- A servo motor's rotor core is a stack of these, 128 mm long, with eight rows of magnets round it. 744,000 a year.
- Datum: shaft axis, key at +x.
- Shaft: seat 45.04 across, fitted hot. Key 14 wide, standing 3.5 mm out of the seat.
- Magnets: inner radius 44.3, 36 degrees of arc, 4 thick, glued on with 0.05 mm of adhesive. The first is centred on +x, the others every 45 degrees.
- The magnets need a stop sideways while the glue sets.
- The stack is welded along its outside into one pack.
- Stator sheet round it: bore 100, 0.5 mm M400-50A, needed in the same number.
- Torque 70 N m at the peak; 1800 rpm at most. Low inertia is welcome.

The stator sheet leaves a 100 mm disc of good electrical steel as waste, in just the number needed. This sheet is blanked from it in the same die and takes no strip of its own.

It is 88.5 across, which leaves the 0.05 mm for glue. Between the magnets lie gaps of about 7 mm, and a nib 6.6 wide and 0.8 high stands in each. The nibs space the magnets, and every second one carries a weld seam. Across them the sheet measures 90.1, well inside the disc.

The 45.00 bore is 0.04 tight on the shaft. Even with no help from that fit, 70 N m puts 70 / 0.0225 = 3,100 N on the key, under 10 MPa along its flank.

Eight 8 mm holes lie under the middles of the poles, where little flux runs. They take nearly 0.4 kg out of the stack.

CAD program (build123d, mm):

```python
"""Rotor sheet."""

from build123d import *

SHEET_T = 0.5
POLES = 8
ROTOR_D, NIB_W, NIB_H = 88.5, 6.6, 0.8
VENT_D, VENT_CIRCLE = 8, 67
CORE_KEY_W = 14
CORE_KEY_H = 9
CORE_KEY_HUB = 3.8
CORE_SEAT_D = 45

with BuildPart() as sheet:
    with BuildSketch():
        Circle(ROTOR_D / 2)
        with PolarLocations(ROTOR_D / 2, POLES, start_angle=180 / POLES):  # the nibs space the magnets, and carry the stack's weld seams
            RectangleRounded(2 * NIB_H, NIB_W, 0.3)
        Circle(CORE_SEAT_D / 2, mode=Mode.SUBTRACT)
        with Locations((CORE_SEAT_D / 2 + CORE_KEY_HUB, 0)):
            RectangleRounded(CORE_KEY_H, CORE_KEY_W + 0.05, 0.3, align=(Align.MAX, Align.CENTER), mode=Mode.SUBTRACT)
        with PolarLocations(VENT_CIRCLE / 2, POLES):  # under the middle of each pole, where little flux runs
            Circle(VENT_D / 2, mode=Mode.SUBTRACT)
    extrude(amount=SHEET_T)

result = sheet.part
```
